The robot flies by spinning its whole body, with this single wing giving about 0.6 N of lift at 76 rad/s. Datum: the cage's axis, x toward the trailing edge, z toward the tip.

- Spar: a strip glued on one face, x −13 to −3, fitted before the wing, which slides in from behind.
- Clamp: an arm's foot grips the wing against the spar, 2 mm apart; bosses of 5 mm cross it at x −8, z 101 and 119.
- Solder joints on the spar at x −12 to −7: three on its wing side at z 76 to 80, three on its other face at z 87 to 91; keep 4 mm away from them all along z.
- Root: a holder fills the space below z −112.
- Room: within 158 mm of the axis; 1.5 mm rods cross at 155.2 mm radius, at 0° and 60° from the span.
- The wing must be light, and cheap to replace after a crash.
- Five a year, plus spares.

Lift grows with the square of speed, so the area belongs far out. The chord grows from 37 mm at the root to 125 mm, 67 mm beyond the axis. Large radii of 82, 68 and 55 mm round the trailing edge at the tip and at both ends of its slope, so that no tear starts there. The tip corner reaches 155.4 mm from the axis, between the cross-rods.

The sheet is rigid closed-cell foam, 2 mm thick to fill the clamp. About 215 cm² at 150 kg/m³ weigh 6.5 g.

The leading edge is straight along the spar. Two slots, 5.4 mm wide, let the 5 mm bosses pass and are open to the front, so the wing slides in and out with the arms in place. A notch, 23 mm along the span and as deep as the spar, clears the solder joints.

Everything is a flat outline, which a laser cuts without tooling, so a spare costs little more than its sheet. Order PET foam, and never put PVC foam, which is common at this density, under the laser: it gives off hydrogen chloride, which is toxic and corrodes the machine.

CAD program (FreeCAD, mm):

```python
"""Wing, drawn lying flat: y here is the brief's z, toward the tip, and z here is the thickness, with the spar's side at z = 2."""

import FreeCAD as App
import Part
from FreeCAD import Vector

WING_T = 2  # rigid closed-cell foam of about 150 kg/m3
WING_LEAD, WING_NECK, WING_TRAIL = -13, 24, 112
WING_ROOT, WING_TIP = -112, 149  # its root ends just above the holder
WING_BELLY, WING_WAIST = 38, -50  # the ends of the trailing edge's slope
TIP_R, BELLY_R, WAIST_R = 82, 68, 55
WING_SLOT = 5.4  # for the bosses that carry the screws' load through the foam; open, so that a wing slides in and out
NOTCH_ROOM = 4  # the foam keeps this far from every solder joint
SPAR_W = 10
SPAR_C = WING_LEAD + SPAR_W / 2
PAD_STAGGER = 4
RED_BEYOND = 11
TIP_PAD_S = 76
MOTOR_S = 110
ARM_SCREW_PITCH = 18
ARM_SCREWS = [(SPAR_C, MOTOR_S + way * ARM_SCREW_PITCH / 2) for way in (-1, 1)]

corners = [(WING_TRAIL, WING_TIP), (WING_TRAIL, WING_BELLY), (WING_NECK, WING_WAIST)]
points = [(WING_LEAD, WING_TIP), (WING_LEAD, WING_ROOT), (WING_NECK, WING_ROOT), *corners[::-1]]
plan = Part.makePolygon([Vector(x, y, 0) for x, y in points + points[:1]])
wing = Part.Face(plan).extrude(Vector(0, 0, WING_T))
for (x, y), radius in zip(corners, (TIP_R, BELLY_R, WAIST_R)):
    middle = Vector(x, y, WING_T / 2)
    wing = wing.makeFillet(radius, [e for e in wing.Edges if e.CenterOfMass.distanceToPoint(middle) < 0.001])

# a notch behind the spar's solder joints, and slots for the arm's bosses
run = PAD_STAGGER + RED_BEYOND
notch = Part.makeBox(2 * SPAR_W, run + 2 * NOTCH_ROOM, WING_T,
                     Vector(WING_LEAD - SPAR_W, TIP_PAD_S - NOTCH_ROOM, 0))
notch = notch.makeFillet(2, [e for e in notch.Edges if abs(e.CenterOfMass.z - WING_T / 2) < 0.001])
wing = wing.cut(notch)
for c, s in ARM_SCREWS:
    r = WING_SLOT / 2
    a, b = Vector(WING_LEAD - r, s - r, 0), Vector(c, s - r, 0)
    d, e = Vector(c, s + r, 0), Vector(WING_LEAD - r, s + r, 0)
    slot = Part.Wire([
        Part.LineSegment(a, b).toShape(),
        Part.Arc(b, Vector(c + r, s, 0), d).toShape(),
        Part.LineSegment(d, e).toShape(),
        Part.LineSegment(e, a).toShape(),
    ])
    wing = wing.cut(Part.Face(slot).extrude(Vector(0, 0, WING_T)))

result = wing
Part.show(result)
```
